The lower half of a small box on the wrist of a therapy glove, where an air hose fans out to the fingers. Datum: middle of its underside, x toward the fingers, z up.

- Lid: meets it at z = 10. Bosses come down to z = 4.4 at (9, ±23.5) and z = 6.4 at (-9, ±23.5). Ribs reach out to y = ±29.2.
- Screws: 2.2 × 9.5 mm from below, heads 4.2 mm wide and 1.8 mm high, sunk.
- Hose: five 5 mm tubes at 5.2 mm pitch, entering at x = -18, z = 10. They leave singly at x = 18, at 8.7 mm pitch, each turned 18° more than the last. The box must grip them.
- Lead grommet: 4.5 mm neck in the rear wall at y = -18, z = 10, for a 1.7 mm wall.
- Circuit board: 1 mm thick, x = -2 to 14, 54 mm wide, held under the front bosses.
- Four 0.8 mm wires pass under the board and down at (9.5, 0), and need strain relief.
- Webbing below, x = -4 to 16, to be sewn on. Hose tug: 30 N toward -x.
- 20,000 a year.

Everything that crosses the wall does so at the seam, so hose and grommet are simply laid in before the lid closes. The base is an open ABS tray, 36 × 62 mm, injection moulded with 1.6 mm walls and 1° of draft. The inside is 58.8 mm wide, which leaves the lid's ribs 0.2 mm of play at each side.

The notches are half of slots 4.2 mm high, so the 5 mm hose is squeezed by 0.8 mm where it enters.

Four towers meet the lid's bosses. The front pair stops at z = 3.4, because the 1 mm board lies on it; the rear pair rises to 6.4. The head pockets are 2 and 4 mm deep, so the same screw reaches 7.1 mm into every boss.

A rib under the board leaves 0.65 mm for the 0.8 mm wires and clamps them before they drop through a 4.5 mm hole. Round that hole, eight 1.5 mm holes take the stitches; the tug lifts the front four with up to 9 N each.

CAD program (CadQuery, mm):

```python
"""Box base."""

import math
import cadquery as cq

DRAFT = 1
TUBE_D = 5
RIBBON_PITCH = 5.2
CHANNELS = range(-2, 3)  # little finger to thumb
BOX_L = 36
BOX_W = 62
BOX_R = 3.5
BOX_EDGE = 2
BOX_SEAM, SEAM_GAP, BOX_WALL = 10, 0.2, 1.6
OUTLET_PITCH, FAN = 8.7, 18  # each tube leaves the box turned by FAN degrees more than the last
HOSE_GRIP = 0.8  # base and lid squeeze the tubes by 16 %
SCREW_X, SCREW_Y = 9, 23.5
HEAD_ROOM_D, HEAD_ROOM_H, TOWER_D, TOWER_H, CLEAR_D = 4.8, 2, 7, 3.4, 2.7
TOWER_STEP = 2  # the rear towers stand higher, so that the lid shuts one way round only
LEAD_Y = -18
GROMMET_NECK = 4.5
WIRE_D, WIRE_HOLE_D, WIRE_HOLE_X = 0.8, 4.5, 9.5  # through floor, webbing and cuff
CLAMP_X, CLAMP_T, CLAMP_W, WIRE_GRIP = 3, 1.2, 8, 0.15  # a rib presses the wires against the board
STITCH_D, STITCH_X, STITCH_PITCH = 1.5, 9.5, 8
BOARD_T = 1
SCREWS = [(x, y, TOWER_STEP * (x < 0)) for x in (-SCREW_X, SCREW_X) for y in (-SCREW_Y, SCREW_Y)]


def rounded_block(z, length, width, radius, height, edge):
    end = ">Z" if height > 0 else "<Z"
    return (
        cq.Workplane("XY", origin=(0, 0, z))
        .placeSketch(cq.Sketch().rect(length, width).vertices().fillet(radius))
        .extrude(height, taper=DRAFT)
        .faces(end)
        .edges()
        .fillet(edge)
    )


def box_tray(seam, floor, edge):
    """An open tray from the seam to the outside of its floor, with notches that grip the tubes and hold the lead's grommet."""
    way = math.copysign(1, floor - seam)
    tray = rounded_block(seam, BOX_L, BOX_W, BOX_R, floor - seam, edge)
    tray = tray.cut(
        rounded_block(
            seam,
            BOX_L - 2 * BOX_WALL,
            BOX_W - 2 * BOX_WALL,
            BOX_R - BOX_WALL,
            floor - seam - way * BOX_WALL,
            BOX_WALL / 2,
        )
    )
    for k in CHANNELS:
        slant = math.radians(abs(k) * FAN)
        tray = tray.cut(
            cq.Workplane("YZ", origin=(BOX_L / 2, k * OUTLET_PITCH, BOX_SEAM))
            .slot2D(TUBE_D / math.cos(slant) + BOX_WALL * math.tan(slant), TUBE_D - HOSE_GRIP)
            .extrude(2 * BOX_WALL, both=True)
        )
    ribbon = (
        cq.Workplane("YZ", origin=(-BOX_L / 2, 0, BOX_SEAM))
        .slot2D((len(CHANNELS) - 1) * RIBBON_PITCH + TUBE_D, TUBE_D - HOSE_GRIP)
        .extrude(2 * BOX_WALL, both=True)
    )
    lead = (
        cq.Workplane("YZ", origin=(-BOX_L / 2, LEAD_Y, BOX_SEAM))
        .circle(GROMMET_NECK / 2)
        .extrude(2 * BOX_WALL, both=True)
    )
    return tray.cut(ribbon).cut(lead)


def head_room(x, y, step):
    return (
        cq.Workplane("XY", origin=(x, y, HEAD_ROOM_H + step))
        .circle(HEAD_ROOM_D / 2)
        .extrude(-HEAD_ROOM_H - step, taper=-DRAFT)
    )


base = box_tray(BOX_SEAM - SEAM_GAP / 2, 0, BOX_EDGE / 2)
for x, y, step in SCREWS:  # the front towers are lower by the board that lies on them
    top = TOWER_H + step + BOARD_T * (x < 0)
    tower = (
        cq.Workplane("XY", origin=(x, y, top))
        .circle(TOWER_D / 2)
        .extrude(BOX_WALL - top, taper=-DRAFT)
    )
    base = base.union(tower).cut(head_room(x, y, step))

screw_holes = (
    cq.Workplane("XY")
    .pushPoints([(x, y) for x, y, _ in SCREWS])
    .circle(CLEAR_D / 2)
    .extrude(BOX_SEAM)
)
wire_hole = cq.Workplane("XY", origin=(WIRE_HOLE_X, 0, 0)).circle(WIRE_HOLE_D / 2).extrude(BOX_SEAM)
stitch_holes = (
    cq.Workplane("XY", origin=(STITCH_X, 0, 0))
    .rarray(STITCH_PITCH, STITCH_PITCH, 2, 4)
    .circle(STITCH_D / 2)
    .extrude(BOX_SEAM)
)
base = base.cut(screw_holes).cut(wire_hole).cut(stitch_holes)

top = TOWER_H - WIRE_D + WIRE_GRIP
spread = 2 * (top - BOX_WALL) * math.tan(math.radians(DRAFT))
clamp = (
    cq.Workplane("XY", origin=(CLAMP_X, 0, BOX_WALL))
    .rect(CLAMP_T + spread, CLAMP_W + spread)
    .extrude(top - BOX_WALL, taper=DRAFT)
)

result = base.union(clamp)
```
